- Sets the valve play in a model engine, and holds the top of a pushrod.
- Rod: upright, 6 mm, with a ball end. The ball's top is 3.2 mm below the rocker's tail at rest.
- Rocker tail: plastic, 8 mm thick, tapped M4 right through. A 3.2 mm M4 nut on top locks the setting.
- Set from above with a small screwdriver while the nut is loose.
- The rod has no other guide at its top. If a finger presses the valve open, the tail rises 2.7 mm off the rod, which must not slip out.
- Tilts up to 12 degrees with the rocker; force 5 N.
- Two in each model, so 10,000 a year.

Keeping the rod in matters most. The head is a cup, 9 mm across and 7.2 mm high, and takes in 5.6 mm of the rod. When the tail lifts by 2.7 mm, 2.9 mm is still inside. The bore is 7.2 mm, flared to 8.2 mm at the mouth so that the rod can lean as the cup tilts. At its bottom a 120 degree cone centres the ball.

Above the head runs an M4 shank. The whole is 22.5 mm long, so about 2.5 mm stands out above the lock nut, with a slot 0.8 mm wide and 1.5 mm deep for the screwdriver. Between head and tail 1.6 mm is left for adjustment.

Turning a 9 mm head down to a 4 mm shank would waste most of the bar. At 10,000 a year I cold head it from soft C10C steel, then nickel it.

The model, in CadQuery:

```python
"""Adjuster. The cup that takes the pushrod opens at z = 0; the far end is slotted for a screwdriver."""

from math import radians, tan
import cadquery as cq

STUD_D = 4
ADJUSTER_D, ADJUSTER_HEAD, ADJUSTER_L, SLOT_W, SLOT_DEPTH = 9, 7.2, 22.5, 0.8, 1.5
SEAT_D, SEAT_MOUTH, SEAT_SKIRT, SEAT_ANGLE = 7.2, 8.2, 4, 120  # the flared cup keeps its rod even when a finger bottoms the valve
SEAT_DEPTH = SEAT_SKIRT + SEAT_D / 2 / tan(radians(SEAT_ANGLE / 2))


def turned(*profile):
    """A solid of revolution about z from (radius, z) corners."""
    return cq.Workplane("XZ").polyline(profile).close().revolve(360, (0, 0), (0, 1))


def adjuster_profile(shank):
    r = ADJUSTER_D / 2
    return [(0, SEAT_DEPTH), (SEAT_D / 2, SEAT_SKIRT), (SEAT_MOUTH / 2, 0), (r - 0.1, 0), (r, 0.2), (r, ADJUSTER_HEAD - 1), (r - 1, ADJUSTER_HEAD), (shank / 2, ADJUSTER_HEAD), (shank / 2, ADJUSTER_L - 0.4), (shank / 2 - 0.4, ADJUSTER_L), (0, ADJUSTER_L)]


slot = (
    cq.Workplane("XY", origin=(0, 0, ADJUSTER_L))
    .rect(2 * STUD_D, SLOT_W)
    .extrude(-SLOT_DEPTH)
)

result = turned(*adjuster_profile(STUD_D)).cut(slot)
```
